A cutting tool at the end of an underwater boom tilts through 135 degrees about this hinge part. From the boom's centreline, two fixed bosses with 70 mm bores reach from 165 to 220 mm on each side. Between them turns the tool's bracket, on greased bronze bushes of 70 mm bore, from 103 to 164 mm on each side, with rubber wipers at their ends. The worst load is 126 kN on each bush. An M16 screw crosses the far boss 204 mm from the centreline and must stop the part from turning or sliding out. Sand is always present, and grease is renewed only when the machine is raised. It is fitted from one side. Four machines are built a year, with one such part in each.

Each bush pushes halfway between its own ends, and the boss answers 59 mm further out. The bending moment is 126 kN × 59 mm = 7.4 kNm, which gives 221 MPa in a 70 mm bar. At 60 mm it would be 351 MPa.

Sand decides the surface. Hardened shaft steel, ground and hard-chromed, resists scoring and gives the wipers a smooth track; only the end faces are painted. The finished diameter is 69.9 mm, for 0.1 mm of play.

The bar is 440 mm long and ends level with the bosses. It has no head or shoulder, so it passes through all four bores from one side, and 3 mm chamfers lead it past the wipers. A 17.5 mm cross hole, 16 mm from the far end, takes the locking screw. It lies inside the boss, outside the loaded length between the bushes. On the way in, though, it passes all four wipers, whose lips have a free bore of 69.2 mm and so spring 0.35 mm into it. A sharp rim could cut them as it lifts them out again. Both rims therefore have a polished 1 mm round, which is deeper than the lips reach.

The model, in CadQuery:

```python
"""Tilt pin, along z: z = 0 is its far end, 220 mm from the boom's centreline, and z = 440 its near end."""

import cadquery as cq

CLEAR = {4: 4.5, 6: 6.6, 8: 9, 10: 11, 12: 13.5, 16: 17.5, 20: 22, 24: 26}  # ISO 273
PLATE = 20
PIN_D = 70
PIN_PLAY = 0.1
PIN_LEAD = 3
BOSS_L = 55
CROSS_AT = 16
CROSS_ROUND = 1  # polished, so that the cross hole's rims don't cut the wipers
WEB_Y = 185
NOSE_Y = WEB_Y - PLATE

NOSE_PIN = (PIN_D, 2 * (NOSE_Y + BOSS_L), CROSS_AT)


def pin(d, length, cross):
    r = (d - PIN_PLAY) / 2
    cross_hole = (
        cq.Workplane("YZ", origin=(-d / 2, 0, cross))
        .circle(CLEAR[16] / 2)
        .extrude(d)
    )
    return (
        cq.Workplane("YZ")  # turned, so that the surface's seam lies clear of the cross hole
        .polyline([
            (0, 0),
            (r - PIN_LEAD, 0),
            (r, PIN_LEAD),
            (r, length - PIN_LEAD),
            (r - PIN_LEAD, length),
            (0, length),
        ])
        .close()
        .revolve(360, (0, 0), (0, 1))
        .cut(cross_hole)
        .edges("not(%LINE or %CIRCLE)")  # the cross hole's two rims
        .fillet(CROSS_ROUND)
    )


result = pin(*NOSE_PIN)
```
